- Seals and grips the lead where it leaves the case of a model servo.
- Datum: the lead's axis, in the middle of a case wall 1.1 mm thick.
- The lead is a flat ribbon of three cores, each 1.2 mm across, side by side at 1.2 mm.
- The wall has a notch that is open downward. Its top is 1.8 mm above the axis, 6 mm wide with 1 mm corners, and its sides spread by 3° each.
- A seam cord closes the notch 0.92 mm below the axis. Inside the wall, a cover's rim reaches up to 0.8 mm below the axis.
- The case is swung through a tight cut-out with the lead already fitted. Outside the wall, stay within 1.8 mm of it and no more than 1.4 mm above the axis.
- Splashes, dust, oil mist, -20 to 60 °C.
- 50,000 pieces yearly.

Sealing a notch with an open side takes something that fills it and pushes outward, so this is a soft NBR moulding, which also stands oil. The neck is 0.25 mm larger than the notch at the top and sides, and ends at the seam cord below.

Three joined holes of 1.0 mm take the 1.2 mm cores. Each core is squeezed by itself, and the rubber follows the ribbon's waists instead of bridging them.

A 1 mm flange inside the wall stops the grommet from being pulled out. It covers only the upper half, and so stays clear of the cover's rim. Outside, the flange and the strain relief are one flat nose, 7.8 mm wide and 1.5 mm long, whose top is only 1 mm above the axis, so that it passes the cut-out. The mould parts on the middle plane and closes round a blade that forms the slot.

The model, in CadQuery:

```python
"""Grommet. Its origin lies on the lead, in the middle of the case's end wall; +Y points out of the case.
The heights among the constants count from the case's base, LEAD_Z below the lead."""

from math import radians, tan
import cadquery as cq

WALL = 1.1
CORD_ROOM = 0.48
LOWER_SEAM = 2.6
CORE_D = 1.2
LEAD_Z, NOTCH_WIDTH, NOTCH_TOP, NOTCH_DRAFT = 4, 6, 5.8, 3
GROMMET_RIM, GROMMET_FLANGE, GROMMET_SQUEEZE = 0.9, 1, 0.25
NOSE_WIDTH, NOSE_UNDER, NOSE_TOP, GROMMET_NOSE = 7.8, 2.2, 5, 1.5  # so low that the case swings through a 3 mm tray in a length of 40.9
CORE_HOLE_D, CORE_WEB = 1, 0.6  # the grommet grips and seals each core


def notch_outline(grow=0.0, bottom=LOWER_SEAM):
    """The grommet's notch, seen from the cable end."""
    top, half = NOTCH_TOP + grow, NOTCH_WIDTH / 2 + grow
    foot = half + (top - bottom) * tan(radians(NOTCH_DRAFT))
    return (
        cq.Sketch()
        .polygon([(-foot, bottom), (foot, bottom), (half, top), (-half, top), (-foot, bottom)])
        .vertices(">Y")
        .fillet(1 + grow)
        .reset()
    )


def lead_slot():
    return (
        cq.Sketch()
        .rarray(CORE_D, 1, 3, 1)
        .circle(CORE_HOLE_D / 2)
        .reset()
        .rect(2 * CORE_D, CORE_WEB)
        .clean()
    )


neck = WALL / 2
seat = LOWER_SEAM + CORD_ROOM

grommet = (
    cq.Workplane("XZ", origin=(0, neck, -LEAD_Z))
    .placeSketch(notch_outline(GROMMET_SQUEEZE, seat))
    .extrude(2 * neck)
)

# inner flange, over the lead and the cover's spigot
flange = (
    cq.Workplane("XZ", origin=(0, -neck, -LEAD_Z))
    .placeSketch(notch_outline(GROMMET_RIM, LEAD_Z))
    .extrude(GROMMET_FLANGE)
)

# flat nose, which is the outer flange too
nose = (
    cq.Workplane("ZX", origin=(0, neck, (NOSE_UNDER + NOSE_TOP) / 2 - LEAD_Z))
    .placeSketch(cq.Sketch().rect(NOSE_TOP - NOSE_UNDER, NOSE_WIDTH).vertices().fillet(0.8).reset())
    .extrude(GROMMET_NOSE, taper=3)
)

leads = (
    cq.Workplane("XZ")
    .placeSketch(lead_slot())
    .extrude(2 * (GROMMET_NOSE + GROMMET_FLANGE), both=True)
)

result = grommet.union(flange).union(nose).cut(leads)
```
